Please design the guide for one end of a magnet stack that slides along a ground stainless tube, 21.56 mm in diameter, at up to 500 mm/s.

Take z = 0 at the stack's end face, a steel disc of 29.8 mm outside and 22.4 mm bore that must never touch the tube. Stack and guide lie in a sleeve of 30 mm bore. A retaining disc with a 23.5 mm hole closes the sleeve at z 12.25, or 12.05 if the magnets come thick.

A bought scraper, 26.5 mm outside and 3 mm long, must sit at the outer end and keep dust out. The stack can push along the tube with up to 270 N, which passes through your part to the retaining disc. Up to 60 °C; little or no grease. Two per product, 2,400 a year.

Running nearly dry on steel calls for a plastic bearing, and acetal turns cleanly. The running bore is 21.66 mm, 0.1 mm over the tube, and the outside is 29.9 mm, 0.1 mm under the sleeve. With all this play on one side, and the disc's own in the sleeve, the disc still clears the tube by about 0.2 mm.

The length is 12 mm, which fits even with thick magnets. The outer 3 mm is the scraper's seat, 26.5 mm wide, and the rest guides on the tube.

The rim round that seat passes the push. After its chamfers about 97 mm² is left, so 270 / 97 = 2.8 MPa, which is light for acetal. Outside, bore and seat are turned in one chucking, so the scraper sits true to the tube.

The model, in build123d:

```python
"""Outer wear ring. z = 0 lies on the stack; the scraper sits in the other end."""

from build123d import *

EDGE = 0.5  # lead-in of a seat that is given no other
BREAK = 0.3  # chamfer of small edges
SLIP = 0.04  # play of a located fit, off the shaft
TUBE_D = 21.6  # nominal; the tube itself is SLIP smaller
SLEEVE_BORE = 30
RUNNING = 0.1  # play of the outer wear rings, on the tube and in the sleeve
OUTER_RING_D, OUTER_RING_BORE, OUTER_RING_L = SLEEVE_BORE - RUNNING, TUBE_D - SLIP + RUNNING, 12
SCRAPER_D, SCRAPER_L = 26.5, 3
UP = (0, 0, 1)
HANGING = (Align.CENTER, Align.CENTER, Align.MAX)


def on_face(way, *points):
    """Places on a face that looks that way."""
    return Locations(*[Plane(point, z_dir=way).location for point in points])


def seat(d, depth, lead=EDGE, length=None):
    """A hole with a chamfered mouth, at 45 degrees unless its length is given."""
    Hole(d / 2, depth)
    Cone(d / 2, d / 2 + lead, length or lead, align=HANGING, mode=Mode.SUBTRACT)


def ring(outer, inner, length, edge=0):
    with BuildPart() as piece:
        with BuildSketch():
            Circle(outer / 2)
            Circle(inner / 2, mode=Mode.SUBTRACT)
        extrude(amount=length)
        if edge:
            chamfer(piece.edges().filter_by(GeomType.CIRCLE), edge)
    return piece.part


with BuildPart() as wear_ring:
    add(ring(OUTER_RING_D, OUTER_RING_BORE, OUTER_RING_L, BREAK))
    with on_face(UP, (0, 0, OUTER_RING_L)):
        seat(SCRAPER_D, SCRAPER_L, BREAK)

result = wear_ring.part
```
